A robot's 2 kg camera head tilts 35 degrees up and down. This part joins its gear motor to the head. Measured from the motor's face: the motor's shaft is 8 mm thick and 15 long with a 3 mm key; two ball bearings, 15 x 24 x 5, sit at 4 to 9 and 13 to 18 mm in a post that ends at 18; and a 32 mm hub is clamped at 27 mm by three M4 screws on a 22 mm circle. Two fixed 5 mm pins stand out of the post to 24.5 mm, 19 mm from the axis and 50 degrees either side of a common line. With the head level, this line runs midway between two of the M4 screws. Something on this part must meet them at each end of the tilt. The motor can give 7 N m at the stop. 30 a year, outdoors.

The bearings carry the head, so the motor only has to turn it. I make the part from C45 bar: a 15 mm journal through both bearings and a 32 mm flange, 8 thick, for the hub.

Between them a 17.6 mm step, 1 mm high, touches only the bearing's inner ring. A groove beside the other bearing takes a circlip and keeps the shaft in. The motor's shaft enters an 8 mm bore. The wall round it is 3.5 mm, and the key's slot is milled right through it from outside.

For the stop, a 5 mm hole is drilled 5.5 deep into the flange's rim, midway between two of the M4 threads. A spring pin there reaches the fixed pins' circle and meets each of them at 35 degrees. At 7 N m it takes 7 / 0.0183 = 380 N, which steel holds without the hole wearing oval. The surface is blackened.

CAD program (CadQuery, mm):

```python
"""Tilt shaft."""

import cadquery as cq

STOP_PIN = (5, 12)
TILT_POST_X = (-38, -20)
TILT_FLANGE_X = -47
TILT_PCD = 22

TILT_PIN_DEEP, TILT_PIN_Z = 5.5, 23
TILT_END = TILT_POST_X[1] - TILT_FLANGE_X
# A turned outline (r, z), with its broken corners drawn in
TILT_SHAFT = [
    (0, 18.4),
    (4, 16),
    (4, 1.5 + 0.3),
    (4 + 0.3, 1.5),
    (7.5 - 0.3, 1.5),
    (7.5, 1.5 + 0.3),
    (7.5, 2.9),
    (7.15, 2.9),
    (7.15, 4),
    (7.5, 4),
    (7.5, 18),
    (8.8, 18),
    (8.8, 19),
    (16 - 0.3, 19),
    (16, 19 + 0.3),
    (16, TILT_END - 0.5),
    (16 - 0.5, TILT_END),
    (0, TILT_END),
]

shaft = cq.Workplane("XZ").polyline(TILT_SHAFT).close().revolve(360, (0, 0), (0, 1))

# A round-ended slot along z, milled from the +x side down to floor
key_slot = cq.Workplane("YZ", origin=(3, 0, 5)).slot2D(18, 3, 90).extrude(27)
shaft = shaft.cut(key_slot)

# Screw holes through the flange
shaft = (
    shaft.faces(">Z")
    .workplane(origin=(0, 0, TILT_END))
    .polarArray(TILT_PCD / 2, 0, 360, 3)
    .hole(4)
)

# Stop pin hole in the rim
stop_pin = (
    cq.Workplane("YZ", origin=(-16, 0, TILT_PIN_Z))
    .circle(STOP_PIN[0] / 2)
    .extrude(TILT_PIN_DEEP)
)
shaft = shaft.cut(stop_pin)

result = shaft
```
